- Sets how hard the two blades of pruning shears press together, and keeps that setting for years.
- Thread: M6 on the pivot bolt. It starts 0.5 mm above a fixed steel plate and runs to the bolt's end, 7.5 mm above the plate.
- Under the nut is a disc spring, 12.5 mm across, 0.8 mm high when free and 0.35 mm when flat. It works at 0.4 mm and pushes with 155 N.
- Setting steps of 0.1 mm or finer are needed.
- A flat tab, 1.5 mm thick, lies on the plate and can slide in from one side to hold the nut.
- A lock lever passes 15 mm from the bolt's axis.
- Owners adjust it with an ordinary spanner.
- Volume: 200,000 a year. Damp, oiled now and then.

Steps finer than 0.1 mm come from teeth. M6 has a 1 mm pitch, so 20 teeth give 0.05 mm each. Cutting teeth on 200,000 nuts a year is dear, so the nut is pressed and sintered with them, then counterbored, tapped and blackened.

The toothed flange is 1.5 mm thick, with tips at 9 mm radius and roots at 7.6 mm. That covers the disc spring and stays well clear of the lever. Sitting 0.4 mm above the plate, the flange overlaps the 1.5 mm tab by 1.1 mm.

Above it is a 10 mm hexagon. The whole nut is 6.5 mm high, so its top stays 0.6 mm below the end of the bolt. A 6.4 mm counterbore, 0.6 mm deep, clears the lower end of the bolt's thread. The thinnest wall outside the thread is 2 mm.

The model, in CadQuery:

```python
"""Toothed nut."""

from math import cos, radians, sin
import cadquery as cq

THREAD_D = 6
NUT_AF, NUT_H, FLANGE_T = 10, 6.5, 1.5  # for a 10 mm spanner
NUT_RELIEF = (6.4, 0.6)  # clears the thread's end
TEETH = 20
TOOTH_TIP_R = 9
TOOTH_ROOT_R = 7.6


def polar(r, angle):
    return r * cos(radians(angle)), r * sin(radians(angle))


def toothed():
    """The nut's flange; a gap lies on the x axis."""
    tooth = ((TOOTH_ROOT_R, -0.12), (TOOTH_ROOT_R, 0.12), (TOOTH_TIP_R, 0.38), (TOOTH_TIP_R, 0.62))  # radius, share of a pitch
    points = [polar(r, (k + share) * 360 / TEETH) for k in range(TEETH) for r, share in tooth]
    return cq.Workplane("XY").polyline(points).close().extrude(FLANGE_T)


def hexagon():
    return (
        cq.Workplane("XY")
        .polygon(6, NUT_AF / cos(radians(30)))
        .extrude(NUT_H)
        .edges("|Z")
        .fillet(0.6)
    )


result = (
    toothed()
    .union(hexagon())
    .faces("<Z")
    .workplane(origin=(0, 0, 0))
    .cboreHole(THREAD_D, NUT_RELIEF[0], NUT_RELIEF[1])
)
```
